40,000 a year, two per laboratory hotplate. Each holds one side of a brittle ceramic top down on its heater, by pulling it towards a steel tray.

Datum: the plate's centre, at the tray's underside; x points outward, in mm.
- The ceramic has a ledge 121 long. Its side leans from x = 100 at z = 1.5 to x = 97.1 at z = 20. From there a face slopes inward and up at 35°, usable from 0.5 to 3.8 along the slope.
- Pull down with about 125 N, on that face only.
- The ceramic's height varies by up to 0.7 either way, and it expands in use.
- M3 threads are in the tray at (83, ±35), reached from below.
- Spacers 7.1 across stand under the tray at (75, ±56).
- The plate runs at up to 500 °C; acid and alkali drip past.

A rigid clamp would load the ceramic unevenly as its height varies, so this is a spring: 301 stainless strip, 0.5 mm thick and 148 mm long, formed in a progressive die.

The foot screws under the tray. The wall leans inward 9°, parallel to the ledge's side and 1.2 mm clear of it, and only the lip touches. It pushes inward on the 35° slope, which turns the push into a pull downward. The shape is as fitted; the free strip is bent further in.

The lip ends 2.1 mm up the slope. A height error of 0.7 mm shifts it by 0.7 / sin 35° = 1.2 mm, to between 0.9 and 3.3 mm, still on the face.

For 125 N down, the lip presses with 125 / cos 35° = 153 N, about 16 mm from the lower bend: 153 × 16 / (148 × 0.5² / 6) = 400 MPa, which spring-hard strip bears when cold. Above about 250 °C, 301 slowly loses its spring, and how hot the strip gets beside the plate isn't known. The force, cold and hot, is still to be tested, and the lower bend's temperature with it. If that passes 250 °C, the strip must be of nickel alloy X-750 instead.

Two notches clear the spacers, which would otherwise overlap the foot by 0.55 mm.

CAD program (CadQuery, mm):

```python
"""Retainer. Only its lip touches the top: it springs inward on the ledge's slope, and so draws the top down, on a stack up to 0.9 thin or thick. Here the tray's underside, the brief's z = 0, is at z = 77."""

from math import cos, radians, sin, tan
import cadquery as cq

POSTS = [(x, y) for x in (-75, 75) for y in (-56, 56)]
SKIRT_Z = 78.5
LEDGE_FOOT = 100
LEDGE_Z = 97
LEDGE_LEAN = 9
LEDGE_SLOPE = 35
CLIP_L, CLIP_GAP, CLIP_LIP = 148, 1.7, 2.1
CLIP_T = 0.5
CLIP_R = 3
CLIP_IN = 78
CLIP_SCREW_X = 83
CLIP_SCREW_Y = 35
CLIP_NOTCH = 9
PAN_Z = SKIRT_Z - 1.5  # the rim hangs clear of the retainers, so that the top bears on the heater
slant = lambda angle: tan(radians(angle))
LEDGE_X = LEDGE_FOOT - (LEDGE_Z - SKIRT_Z) * slant(LEDGE_LEAN)
up_ledge = lambda length, out=0: (
    LEDGE_X - length * cos(radians(LEDGE_SLOPE)) + out * sin(radians(LEDGE_SLOPE)),
    LEDGE_Z + length * sin(radians(LEDGE_SLOPE)) + out * cos(radians(LEDGE_SLOPE)),
)
CLIP_KNEE = up_ledge(-CLIP_GAP)
CLIP_X = CLIP_KNEE[0] + (CLIP_KNEE[1] - PAN_Z) * slant(LEDGE_LEAN)

# the outer corners of the bent sheet
HEEL = (CLIP_X + CLIP_T * slant((90 + LEDGE_LEAN) / 2), PAN_Z - CLIP_T)
KNEE = up_ledge(-CLIP_GAP - CLIP_T * slant((90 - LEDGE_SLOPE - LEDGE_LEAN) / 2), CLIP_T)

retainer = (
    cq.Workplane("XZ")
    .polyline([
        (CLIP_IN, PAN_Z), (CLIP_X, PAN_Z), CLIP_KNEE, up_ledge(CLIP_LIP),
        up_ledge(CLIP_LIP, CLIP_T), KNEE, HEEL, (CLIP_IN, PAN_Z - CLIP_T),
    ])
    .close()
    .extrude(CLIP_L / 2, both=True)
)
for (x, z), r in [
    ((CLIP_X, PAN_Z), CLIP_R),
    (CLIP_KNEE, CLIP_R),
    (HEEL, CLIP_R + CLIP_T),
    (KNEE, CLIP_R + CLIP_T),
]:
    retainer = retainer.edges(cq.selectors.NearestToPointSelector((x, 0, z))).fillet(r)

retainer = (
    retainer.copyWorkplane(cq.Workplane("XY", origin=(0, 0, PAN_Z)))
    .pushPoints([(CLIP_SCREW_X, -CLIP_SCREW_Y), (CLIP_SCREW_X, CLIP_SCREW_Y)])
    .hole(2 * 1.7, 1)
    .pushPoints(POSTS[2:])  # its foot is notched round two spacers
    .hole(CLIP_NOTCH, 1)
)

result = retainer
```
